This is the middle section of a toy car's steering servo, 200,000 a year for dry, dusty use; x runs from its centre toward the lead, z up from the servo's underside, and it meets a cover at z 11 and a top case at z 24 inside a 41 x 20.5 mm opening. From below come a 15 mm motor at x -10.2 (face z 19, 5 mm boss, two 1.6 mm holes at y ±5, pinion up to z 22.9), a 10 mm square potentiometer at x 9.8 (seat z 16.6, body 4.6 mm deep, 4 mm bush, 3 mm shaft reaching up into the output gear), four 2 mm screws at ±17.5, ±7.6, and a soft cable neck, squeezed to 7.2 x 2.8 mm, at the +x end. Above, it holds a 1.5 mm pin at x -1.2 with a 15.3 mm wheel resting at z 20.7, a 1.2 mm pin at x -10.2 with a gear resting at z 26.6, whose hollow underside comes down round the pin's support to z 22.4 and is 7.8 mm wide there, and an output gear with a 5.5 mm bore at x 9.8, resting at z 26.6 under 100 N and pushing sideways with 92 N.

Every gear centre depends on this piece, so I put all the seats in one moulding, with no loose bearing plate. Glass-filled nylon gives it the stiffness to hold pressed pins and a loaded post. Walls are 1.2 mm, and a 1.3 mm deck at z 19 splits motor room from gear room.

The second pin stands over the motor shaft, so a hollow bridge carries it above the pinion, cut back where the 15.3 mm wheel passes. Both pins are pressed two diameters deep, 0.015 mm tight at nominal size; moulding scatter can use that up, so their hold is to be tested. The centre pin's seat reaches below the deck and keeps about 0.6 mm of wall beside the motor pocket.

The output runs on a 5.4 mm spigot, 0.1 mm loose in the gear's bore. At 92 N over about 2.8 mm of length it sees 6 MPa.

Two pegs stop the motor turning. Ribbed cheeks and two clips hold the potentiometer; the clips are formed through windows in the deck, so the mould needs no side action for them.

The part in CadQuery (millimetres):

```python
"""Middle case."""

import math
import cadquery as cq

CASE_L, CASE_W, CASE_R = 40, 20.2, 1.6  # at the lower seam, where the draft makes the case widest
WALL = 1.2
DRAFT = 0.5
TOP_DRAFT = 1
SHUT_DRAFT = 3  # where the mould's steel shuts on steel
LOWER_SEAM, UPPER_SEAM, ROOF = 11, 24, 36
TOP_L, TOP_W = 39.8, 20
SEAM_GAP = 0.15  # the cases seat on their lips, so the seams stay just open
LIP_T, LIP_H, LIP_PLAY = 0.6, 0.7, 0.075  # the play is on each side
LEAD_IN, EDGE_BREAK = 0.3, 0.2
EDGE_R, ROOT_R = 0.3, 0.5  # outside edges, inside corners
STEP_DRAFT = 3
SCREW_X, SCREW_Y = 17.5, 7.6
SCREW_CLEAR = 2.3
COLUMN_D = 4.6
SCREW_BOSS_D = 4.2
MODULE_1, PINION_1, WHEEL_1, SHIFT_1, WHEEL_ADDENDUM_1 = 0.3, 10, 50, 0.4, 0.95
MODULE_4, PINION_4, WHEEL_4 = 0.5, 12, 32
OUTPUT_X = 9.8
CENTRE_X = OUTPUT_X - MODULE_4 * (PINION_4 + WHEEL_4) / 2
MOTOR_X = CENTRE_X - MODULE_1 * (PINION_1 + WHEEL_1) / 2  # the outer pin stands over the motor shaft
DECK_Z, DECK_T = 19, 1.3
GEAR_GAP = 0.5
END_ROOM = 0.3
TIP_CLEAR = 0.25
FIRST_Z = 20.7
HUB_Z = 26.6
CENTRE_PIN_D = 1.5
OUTER_PIN_D = 1.2
CENTRE_SEAT = 3
OUTER_SEAT = 2.5
CENTRE_PIN_Z, OUTER_PIN_Z = FIRST_Z - CENTRE_SEAT, HUB_Z - OUTER_SEAT
PIN_PRESS = 0.015
PIN_BOSS_D = 3.6
PIN_BOSS_FOOT = 4
SEAT_FLOOR = 0.8
DROP_CLEAR = 0.1  # the first gear drops past the outer pin's boss on its way in
HOOD_D, HOOD_MOUTH, HOOD_BORE = 6.8, 4.8, 4.6  # bridge that carries the outer pin over the motor pinion
HOOD_CEILING = OUTER_PIN_Z - SEAT_FLOOR
POST_D, SPIGOT_D, SPIGOT_TOP, OUTPUT_HUB_Z = 6, 5.4, 26.6, 23.2  # lower bearing of the output gear
MOTOR_D = 15
MOTOR_BOSS_D = 5
MOTOR_BOSS_H = 1.3
MOTOR_HOLE_Y = 5
MOTOR_HOLE_DEPTH = 1
PEG_D = 1.3
MOTOR_PILOT_PLAY, POT_PILOT_PLAY = 0.02, 0.12  # on the diameter: the motor's pilot sets the first mesh
POCKET_PLAY = 0.12  # on each side
POCKET_Z, RIB_T, GUIDE_T, CHEEK_W = 13, 1, 0.8, 7
POT_W = 10
POT_H = 4.6
POT_Z = 16.6
POT_BUSH_D = 4
POT_BUSH_H = 4
POT_SHAFT_D = 3
CLIP_W, CLIP_T, CLIP_BARB, CLIP_NOSE, CLIP_WINDOW, CLIP_GAP = 3, 1, 0.5, 1.4, 1, 0.15
BARB_Z, POT_SIDE = POT_Z - POT_H - CLIP_GAP, POT_W / 2 + POCKET_PLAY
CHEEK_RIB_PITCH = 5.4
CRUSH, CRUSH_R = 0.05, 0.3  # ribs take up the play at the potentiometer's body, so it has no lost motion
NECK_W = 7.2
NECK_H = 2.8
SLEEVE_Z = LOWER_SEAM + NECK_H / 2  # it lies in a notch of the middle case, on the cover's rim


def level(z):
    return cq.Workplane("XY", origin=(0, 0, z))


def lean(height, angle=DRAFT):
    """How far a drafted wall leans over that height."""
    return height * math.tan(math.radians(angle))


def hang(body, z):
    """Turn a body that stands on the XY plane upside down, to hang from height z."""
    return body.rotate((0, 0, 0), (1, 0, 0), 180).translate((0, 0, z))


def cone(bottom, top, height, x, y, z):
    """An upright cone, given by its radii, that stands on (x, y, z)."""
    return cq.Solid.makeCone(bottom, top, height, cq.Vector(x, y, z))


def outline(length, width, inset=0):
    """Plan of the case, inset from its outer face."""
    return cq.Sketch().rect(length - 2 * inset, width - 2 * inset).vertices().fillet(CASE_R - inset)


def room(length, width, depth):
    """The hollow of a case part, from its mouth on the XY plane up to its floor."""
    mouth = cq.Sketch().rect(length - 2 * WALL, width - 2 * WALL).vertices().fillet(WALL)
    return level(0).placeSketch(mouth).extrude(depth, taper=DRAFT).edges(">Z").fillet(ROOT_R)


def corner_bosses(diameter, height):
    """Four round bosses about the screws, merged into the walls."""
    within = level(0).placeSketch(outline(TOP_L, TOP_W, WALL - 0.35)).extrude(height, taper=DRAFT)
    return (
        level(0)
        .rarray(2 * SCREW_X, 2 * SCREW_Y, 2, 2)
        .circle(diameter / 2)
        .extrude(height, taper=DRAFT)
        .intersect(within)
    )


def is_rim(edge, z, radius, x):
    """Whether this is the circular edge of that radius about (x, 0) at height z."""
    return (
        edge.geomType() == "CIRCLE"
        and (edge.Center() - cq.Vector(x, 0, z)).Length < 0.001
        and abs(edge.radius() - radius) < 0.04
    )


def clip_pair(*profile):
    """A (y, z) profile on both sides of the potentiometer, between the drafted flanks that the clips share with their mould blades."""
    flank = [(CLIP_W / 2 + lean(z - BARB_Z, SHUT_DRAFT), z) for z in (0, ROOF)]
    between = (
        cq.Workplane("XZ")
        .polyline([(OUTPUT_X + x, z) for x, z in flank] + [(OUTPUT_X - x, z) for x, z in reversed(flank)])
        .close()
        .extrude(CASE_W, both=True)
    )
    return (
        cq.Workplane("YZ", origin=(OUTPUT_X, 0, 0))
        .polyline(profile)
        .close()
        .extrude(CLIP_W, both=True)
        .mirror("XZ", union=True)
        .intersect(between)
    )


def clip_windows():
    """Room of the two mould blades that reach through the deck and form the barbs of the potentiometer's clips."""
    top, inner = DECK_Z + DECK_T, POT_SIDE - CLIP_WINDOW
    return clip_pair((inner, BARB_Z), (POT_SIDE, BARB_Z), (POT_SIDE + lean(top - BARB_Z, TOP_DRAFT), top),
                     (inner - lean(top - BARB_Z, SHUT_DRAFT), top))


def first_gear_way(z, clearance):
    """The room through which the first gear's wheel drops onto its pin, from z up."""
    wheel_tip = MODULE_1 * (WHEEL_1 / 2 + WHEEL_ADDENDUM_1 - SHIFT_1)
    radius, height = wheel_tip + clearance, HUB_Z - z
    return cone(radius, radius + lean(height), height, CENTRE_X, 0, z)


deck_top, lip_top, seat = DECK_Z + DECK_T, UPPER_SEAM + LIP_H, LOWER_SEAM + LIP_H

# Shell with a lip on top, the deck, and a rebate below
lip = level(UPPER_SEAM).placeSketch(outline(TOP_L, TOP_W, WALL - LIP_T)).extrude(LIP_H, taper=STEP_DRAFT)
case = (
    level(LOWER_SEAM + SEAM_GAP)
    .placeSketch(outline(CASE_L, CASE_W))
    .extrude(UPPER_SEAM - LOWER_SEAM - SEAM_GAP, taper=DRAFT)
    .union(lip)
    .cut(hang(room(TOP_L, TOP_W, lip_top - deck_top), lip_top))
    .cut(room(CASE_L, CASE_W, DECK_Z - LOWER_SEAM).translate((0, 0, LOWER_SEAM)))
)

# Screw columns; above the deck they are as slim as the top case's bosses, so that the output wheel passes them
rebate = level(LOWER_SEAM).placeSketch(outline(CASE_L, CASE_W, WALL - LIP_T - LIP_PLAY)).extrude(LIP_H)
case = (
    case.union(hang(corner_bosses(COLUMN_D, DECK_Z - seat), DECK_Z))
    .union(corner_bosses(SCREW_BOSS_D, lip_top - deck_top).translate((0, 0, deck_top)))
    .cut(rebate)
)
for x in (-SCREW_X, SCREW_X):
    for y in (-SCREW_Y, SCREW_Y):
        case = case.cut(
            cone(SCREW_CLEAR / 2 + lean(lip_top - seat), SCREW_CLEAR / 2, lip_top - seat, x, y, seat)
        ).cut(cone(SCREW_CLEAR / 2 + LEAD_IN, SCREW_CLEAR / 2, 2 * LEAD_IN, x, y, seat))

# Bridge over the motor pinion, cut back so that the first gear runs clear of it
hood_h = HOOD_CEILING + WALL - deck_top
case = (
    case.union(cone(HOOD_D / 2, HOOD_D / 2 - lean(hood_h, TOP_DRAFT), hood_h, MOTOR_X, 0, deck_top))
    .cut(first_gear_way(deck_top, TIP_CLEAR))
    .cut(cone(HOOD_MOUTH / 2, HOOD_BORE / 2, HOOD_CEILING - DECK_Z, MOTOR_X, 0, DECK_Z))
    .copyWorkplane(cq.Workplane(cq.Plane((MOTOR_X, 0, DECK_Z), (1, 0, 0), (0, 0, -1))))
    .pushPoints([(0, 0)])
    .cskHole(MOTOR_BOSS_D + MOTOR_PILOT_PLAY, MOTOR_BOSS_D + 2 * LEAD_IN, 90, MOTOR_BOSS_H + END_ROOM)
)

# Bosses of the two gear pins: one on the bridge, and one through the deck, cut back for the motor's can
can, floor = MOTOR_D / 2 + POCKET_PLAY, CENTRE_PIN_Z - SEAT_FLOOR
beside_can = (
    level(0)
    .pushPoints([(MOTOR_X + can + PIN_BOSS_D / 2, 0)])
    .rect(PIN_BOSS_D, 2 * PIN_BOSS_D)
    .extrude(DECK_Z - floor, taper=DRAFT)
)
centre_boss = (
    level(0)
    .pushPoints([(CENTRE_X, 0)])
    .circle(PIN_BOSS_D / 2)
    .extrude(DECK_Z - floor, taper=DRAFT)
    .intersect(beside_can)
)
case = (
    case.union(cone(PIN_BOSS_FOOT / 2, PIN_BOSS_D / 2, HUB_Z - HOOD_CEILING, MOTOR_X, 0, HOOD_CEILING))
    .cut(first_gear_way(HOOD_CEILING, DROP_CLEAR))
    .union(cone(PIN_BOSS_FOOT / 2, PIN_BOSS_D / 2, FIRST_Z - deck_top, CENTRE_X, 0, deck_top))
    .union(hang(centre_boss, DECK_Z))
)

# Post that seats the potentiometer below the deck and carries the output gear above it
bush, shaft, shoulder = (POT_BUSH_D + POT_PILOT_PLAY) / 2, POT_SHAFT_D / 2 + TIP_CLEAR, OUTPUT_HUB_Z - GEAR_GAP
foot_r = POT_BUSH_D / 2 + WALL
spigot = level(shoulder).pushPoints([(OUTPUT_X, 0)]).circle(SPIGOT_D / 2).extrude(SPIGOT_TOP - shoulder)
case = (
    case.union(cone(foot_r - lean(DECK_Z - POT_Z, TOP_DRAFT), foot_r, DECK_Z - POT_Z, OUTPUT_X, 0, POT_Z))
    .union(cone(POST_D / 2, POST_D / 2 - lean(shoulder - deck_top, TOP_DRAFT), shoulder - deck_top,
                OUTPUT_X, 0, deck_top))
    .union(spigot)
)
case = (
    case.edges()
    .filter(lambda e: is_rim(e, deck_top, POST_D / 2, OUTPUT_X) or is_rim(e, deck_top, PIN_BOSS_FOOT / 2, CENTRE_X))
    .fillet(EDGE_R)
)
case = case.edges().filter(lambda e: is_rim(e, SPIGOT_TOP, SPIGOT_D / 2, OUTPUT_X)).chamfer(LEAD_IN)
case = (
    case.cut(cone(bush + LEAD_IN, bush, LEAD_IN, OUTPUT_X, 0, POT_Z))
    .cut(cone(bush + lean(POT_BUSH_H + END_ROOM), bush, POT_BUSH_H + END_ROOM, OUTPUT_X, 0, POT_Z))
    .cut(cone(shaft + lean(SPIGOT_TOP - POT_Z, TOP_DRAFT), shaft, SPIGOT_TOP - POT_Z, OUTPUT_X, 0, POT_Z))
)

# Motor pocket: a cross wall and three ribs; two ribbed cheeks keep the potentiometer from turning
pocket_h, guide_l = DECK_Z - POCKET_Z, CASE_W / 2 - WALL / 2 - can
guide_mid = can + guide_l / 2
cross_wall = (
    level(0)
    .pushPoints([(MOTOR_X + can + RIB_T / 2, 0)])
    .rect(RIB_T, CASE_W - WALL)
    .extrude(pocket_h, taper=DRAFT)
)
side_ribs = (
    level(0)
    .pushPoints([(MOTOR_X, -guide_mid), (MOTOR_X, guide_mid)])
    .rect(GUIDE_T, guide_l)
    .extrude(pocket_h, taper=DRAFT)
)
end_rib = level(0).pushPoints([(MOTOR_X - guide_mid, 0)]).rect(guide_l, GUIDE_T).extrude(pocket_h, taper=DRAFT)
cheek_h = DECK_Z - POT_Z + POT_H / 2
cheek_x = POT_SIDE + RIB_T / 2
cheeks = (
    level(0)
    .pushPoints([(OUTPUT_X - cheek_x, 0), (OUTPUT_X + cheek_x, 0)])
    .rect(RIB_T, CHEEK_W)
    .extrude(cheek_h, taper=DRAFT)
)
for body in (cross_wall, side_ribs, end_rib, cheeks):
    case = case.union(hang(body, DECK_Z))
crush_x = POT_W / 2 + CRUSH_R - CRUSH
for x in (OUTPUT_X - crush_x, OUTPUT_X + crush_x):
    for y in (-CHEEK_RIB_PITCH / 2, CHEEK_RIB_PITCH / 2):
        case = case.union(
            cone(CRUSH_R - lean(POT_H / 2), CRUSH_R + lean(DECK_Z - POT_Z), cheek_h, x, y, DECK_Z - cheek_h)
        )

# Press seats of the two gear pins
for x, top, pin, depth in ((MOTOR_X, HUB_Z, OUTER_PIN_D, OUTER_SEAT), (CENTRE_X, FIRST_Z, CENTRE_PIN_D, CENTRE_SEAT)):
    case = (
        case.copyWorkplane(level(top))
        .pushPoints([(x, 0)])
        .cskHole(pin - PIN_PRESS, pin + EDGE_BREAK, 40, depth)
    )

# Two pegs enter the holes in the motor's face and take its torque
peg_h = MOTOR_HOLE_DEPTH - END_ROOM
for y in (-MOTOR_HOLE_Y, MOTOR_HOLE_Y):
    case = case.union(cone((PEG_D - EDGE_BREAK) / 2, PEG_D / 2, peg_h, MOTOR_X, y, DECK_Z - peg_h))

# Two clips under the potentiometer, moulded through windows in the deck
back, nose = POT_SIDE + CLIP_T, BARB_Z - CLIP_NOSE
clips = clip_pair((POT_SIDE - CLIP_BARB, DECK_Z), (POT_SIDE - CLIP_BARB, BARB_Z - LEAD_IN), (POT_SIDE + TIP_CLEAR, nose),
                  (back, nose), (back + lean(DECK_Z - nose, TOP_DRAFT), DECK_Z))
case = case.union(clips).cut(clip_windows())

# Notch for the sleeve
notch = cq.Workplane("XY").box(2 * WALL, NECK_W, NECK_H).translate((CASE_L / 2 - WALL / 2, 0, SLEEVE_Z))
result = case.cut(notch)
```
